Two axes of a slide stainer are pulled by GT2 timing belts, 6 mm wide with 2 mm pitch, cut from the roll. On each axis this part holds both belt ends and ties them to a flat carriage plate.

Measured from the plate, the belt's middle runs 5.2 mm off it, and a fixed beam lies 13 mm off it. Two 2.9 mm tapping screws come through the plate, 15 mm apart, on a line 5.5 mm from the belt on its toothed side. On that side the returning run of the belt passes 12.7 mm away. On the belt's smooth side a rail carriage, screwed to the same plate, stands as near as 5 mm. A stalled motor pulls with up to 66 N. The air carries some solvent vapour. With two to a machine, 400 are needed a year.

At 400 a year a mould is hard to justify, and fine belt teeth are slow to mill. Printing in PA12 powder gives them directly, and the nylon is tough enough for tapping screws.

The block is 30 x 12.8 mm and 11.5 mm high, which leaves 1.5 mm to the beam. A slot 8.5 mm deep opens toward the plate. The belt ends drop in from that side, and the plate then shuts them in.

Fifteen teeth at 2 mm pitch line the slot, about seven for each belt end. At 66 N each tooth takes some 9 N over 0.8 x 6 mm, or 2 N/mm² in shear. Two 2.3 mm holes run right through for the screws. The block ends 9.5 mm from the belt line on the screws' side, short of the returning run. On the other side it ends 3.3 mm from that line, 1.7 mm short of the carriage.

The part in build123d (millimetres):

```python
"""Belt clamp. The belt's ends lie in the toothed slot, which the carriage plate shuts."""

from build123d import *

Z = Vector(0, 0, 1)
CUT = Mode.SUBTRACT
SIDES = (-1, 1)
CLAMP_H = 11.5
CLAMP_SCREWS = 15


def place(at, z=Z, x=None):
    return Plane(at, x_dir=x, z_dir=z).location


def block(x, y, z, mode=Mode.ADD):
    with Locations(tuple(sum(span) / 2 for span in (x, y, z))):
        Box(*[abs(b - a) for a, b in (x, y, z)], mode=mode)


def rods(points, way, d, length, mode=Mode.ADD):
    with Locations(*[place(p, way) for p in points]):
        Cylinder(d / 2, length, align=(Align.CENTER, Align.CENTER, Align.MIN), mode=mode)


with BuildPart() as clamp:
    block((-15, 15), (-3.3, 9.5), (0, CLAMP_H))
    block((-15, 15), (-0.45, 1.1), (0, 8.5), CUT)
    with Locations((0, 0.9, 4.25)), GridLocations(2, 1, 15, 1):
        Box(0.8, 1.2, 8.5)
    rods([(s * CLAMP_SCREWS / 2, 5.5, 0) for s in SIDES], Z, 2.3, CLAMP_H, CUT)

result = clamp.part
```
